A drone's avionics need a removable cover that keeps rain off and lets radio signals through. Measured from the centre of its rim plane, x forward, it seats on a 4 mm wide foam gasket running 1 mm inside an outline with corners at (174, 51), (144, 51), (114, 102), (44, 119) and (31, 150), mirrored to all quarters, but 2.5 mm inside it over the two side arms, along y = ±150, and is held at four M3 posts at (±130, ±55) whose tops stand 16 mm above that plane. Beneath it are a 50 mm satellite receiver at (100, 0), 37 mm high, and whip aerials reaching 72 mm at (−56, 0) and 43 mm at (39, ±68); it works outdoors up to 40 °C, comes off for service, and 300 are made a year.

Radio has to pass, which rules out metal and carbon. I mould the canopy in PC-ABS, of a UV-stabilised grade because sunlight makes the plain one brittle, as one shell, open below, with side walls 2 mm thick that lean 3° to leave the mould.

The contents set the height. A low dome covers the receiver and the short aerials. Only the tall aerial needs more, so a narrow hump rises to 79 mm above the rim over it, and the whole cover need not be that high.

At each post a tapered well drops from the outer skin to a 2 mm floor that rests on the post. Short screws then hold the cover, each on a 6 mm nylon sealing washer because rain stands in the well, and the posts set how far the gasket is squeezed. The wells widen upward for draft.

Inside corners are rounded, at the wells too, because PC-ABS cracks from sharp notches. The edge of each floor has a radius of 0.2 mm, which leaves the washer its seat, and the root where the well meets the skin has one of 0.3 mm. To make room for the root's radius, the wells' walls are only about 1 mm thick: at 1.5 mm they would stand about 0.8 mm from the side wall, whose own rounding takes up nearly all of that. Even now 0.5 mm would not fit there. The screw's force goes through the floor straight into the post, so the thin walls carry little. Over the two side arms the rim is 1 mm wider, which gives the mould's gate a land outside the gasket. The dome is terraced, and a scoop runs along each side of the hump.

The part in build123d (millimetres):

```python
"""Canopy. Its rim plane lies at z = 23; the brief counts heights from that plane."""

import functools
import math
from build123d import *

ARM_ANGLES = [30 + 60 * k for k in range(6)]
PIVOT_R = 163
RIM = [(174, 51), (144, 51), (114, 102), (44, 119), (31, 150)]
RIM_ROUND = 7
WALL = 2
UPPER_T = 2
PLATE_GAP = 35
FLOOR_Z = -18
ROOF_Z = FLOOR_Z + PLATE_GAP
DECK_Z = ROOF_Z + UPPER_T
FLANGE_Z = DECK_Z + WALL
GASKET_SQUEEZED = 2
CANOPY_Z = FLANGE_Z + GASKET_SQUEEZED
CANOPY_INSET, CANOPY_LEAN, CANOPY_TOP, CANOPY_DROP = 1, 3, 110, 2.6
DOME_ROWS = [  # x, half width at the foot, crown, foot
    (-180, 95, 39, 30), (-150, 98, 54, 28), (-120, 102, 64, 28), (-90, 108, 74, 31), (-60, 114, 83, 34), (-30, 118, 89, 35), (0, 120, 91, 35),
    (30, 118, 90, 35), (60, 114, 86, 34), (90, 108, 79, 31), (120, 102, 69, 28), (150, 95, 53, 28), (180, 88, 31, 26)]
DOME_TERRACES = [(0.2, 0.98), (0.36, 0.92), (0.44, 0.78), (0.53, 0.71), (0.62, 0.64), (0.68, 0.48), (0.74, 0.39), (0.81, 0.32), (0.87, 0.16), (1, 0.03)]  # shares of width and rise
DOME_EDGE = 160
CANOPY_POST_L = 20
CANOPY_R = CANOPY_DROP / 2  # its inside corners
WELL_FLOOR_R, WELL_ROOT_R = 0.2, 0.3  # the floor keeps a flat seat for the washer; the root clears the side wall's rounding
GATE_LAND = 1
HUMP_ROWS = [(-146, 15, 84), (-136, 20, 92), (-119, 27, 96), (-96, 34, 99), (-72, 38, 101), (-45, 40, 102), (-20, 39, 101), (5, 36, 97), (25, 32, 89), (42, 28, 80)]  # x, half width, top
HUMP_BASE, HUMP_RAKE = 40, 9
SCOOP_FROM, SCOOP_TO, SCOOP_R = (-156, 20, 84), (-50, 42, 96), 9
FORK_SCREW_X = (-43, -23)
FORK_SCREW_Y = 17
M3_CLEAR = 3.4
UP = (Align.CENTER, Align.CENTER, Align.MIN)


def slope(degrees):
    return math.tan(math.radians(degrees))


def quartered(points):
    """A closed outline, or four copies of a place, from its first quarter."""
    half = [*points, *[(-x, y) for x, y in reversed(points)]]
    return half + [(-x, -y) for x, y in half]


def on_arm(angle, along, across):
    turn = math.radians(angle)
    return (along * math.cos(turn) - across * math.sin(turn), along * math.sin(turn) + across * math.cos(turn))


FORK_SCREWS = [on_arm(a, PIVOT_R + x, y) for a in ARM_ANGLES for x in FORK_SCREW_X for y in (-FORK_SCREW_Y, FORK_SCREW_Y)]
CANOPY_POSTS = sorted(FORK_SCREWS, key=lambda at: -abs(at[0]))[:4]


def outline(quarter, z, inset=0.0, radius=RIM_ROUND):
    """A body outline with rounded corners at height z, drawn in by inset."""
    with BuildSketch(Plane.XY.offset(z)) as plan:
        Polygon(*quartered(quarter), align=None)
        if inset:
            offset(amount=-inset, kind=Kind.INTERSECTION)
        fillet(plan.vertices(), max(radius - inset / 2, 3))
    return plan.sketch


def dome_section(x, half, crown, foot):
    side = [(half * across, foot + (crown - foot) * up) for across, up in DOME_TERRACES] + [((half + DOME_EDGE) / 2, foot), (DOME_EDGE, foot - 1)]
    points = [*[(x, -y, z) for y, z in reversed(side)], (x, 0, crown), *[(x, y, z) for y, z in side]]
    top = Edge.make_spline(points, parameters=list(range(len(points))))
    return Face(Wire([top, *Wire.make_polygon([points[-1], (x, DOME_EDGE, 0), (x, -DOME_EDGE, 0), points[0]], close=False).edges()]))


def hump_section(x, half, top):
    side = [(0.45 * half, top - 1.5), (0.8 * half, top - 7), (half, top - 18), (half + 3, (top - 18 + HUMP_BASE) / 2), (half + 6, HUMP_BASE)]
    points = [(x + (z - HUMP_BASE) * slope(HUMP_RAKE), y, z) for y, z in [*[(-y, z) for y, z in reversed(side)], (0, top), *side]]
    return Face(Wire([Edge.make_spline(points, parameters=list(range(len(points)))), Edge.make_line(points[-1], points[0])]))


def narrowed_rim(by):
    """The body outline, drawn in over the side arms."""
    return [*RIM[:-1], (RIM[-1][0], RIM[-1][1] - by)]


def hump(wall):
    with BuildPart() as body:
        loft([hump_section(x + wall * (k == 0), half - wall, top - wall) for k, (x, half, top) in enumerate(HUMP_ROWS)])
        fillet(body.faces().sort_by(Axis.X)[0].edges().sort_by(Axis.Z)[-1], CANOPY_R)
    return body.part


def screw_well(wall):
    """A screw well that rises from z = 0, with a rounded floor edge; with a wall, the outside of that well."""
    with BuildPart() as well:
        Cone(3.3 + 0.5 * wall, 4 + 0.5 * wall, 30, align=UP)
        if not wall:
            fillet(well.edges().sort_by(Axis.Z)[0], WELL_FLOOR_R)
    return well.part


@functools.cache
def canopy_body(wall=0):
    """The canopy as one solid; with a wall, the room inside it."""
    drop, rim, plan = (CANOPY_DROP, CANOPY_Z - 1, narrowed_rim(GATE_LAND)) if wall else (0, CANOPY_Z, RIM)
    with BuildPart() as body:
        loft([dome_section(x, half, crown - drop, foot - drop) for x, half, crown, foot in DOME_ROWS])
        add(hump(wall))
        if not wall:
            fillet(body.edges(Select.NEW), CANOPY_R)
        loft([outline(plan, z, CANOPY_INSET + wall + (z - CANOPY_Z) * slope(CANOPY_LEAN)) for z in (rim, CANOPY_TOP)], ruled=True, mode=Mode.INTERSECT)
        if wall:
            fillet(body.edges(Select.NEW), CANOPY_R)
        for side in (1, -1):  # a scoop in each shoulder of the hump
            start, end = (Vector(x, side * y, z) for x, y, z in (SCOOP_FROM, SCOOP_TO))
            way = end - start
            with BuildSketch(Plane((start + end) / 2, x_dir=way, z_dir=way.cross(Vector(0, side, 1)))):
                Ellipse(way.length / 2 + wall, SCOOP_R + wall)
                split(bisect_by=Plane.ZX)
            revolve(axis=Axis(start, way), mode=Mode.SUBTRACT)
            if wall:
                fillet(body.edges(Select.NEW), CANOPY_R)
        well = screw_well(wall)
        with Locations([(x, y, DECK_Z + CANOPY_POST_L + WALL - wall) for x, y in CANOPY_POSTS]):  # screw wells
            add(well, mode=Mode.SUBTRACT)
        if wall:  # the roots, where the wells meet the skin
            fillet(body.edges(Select.NEW), WELL_ROOT_R)
    return body.part


def canopy_holes():
    with BuildPart() as holes:
        with Locations([(x, y, DECK_Z + CANOPY_POST_L) for x, y in CANOPY_POSTS]):
            Cylinder(M3_CLEAR / 2, WALL, align=UP)
    return holes.part


with BuildPart() as canopy:
    add(canopy_body())
    add(canopy_body(WALL), mode=Mode.SUBTRACT)
    add(canopy_holes(), mode=Mode.SUBTRACT)

result = canopy.part
```
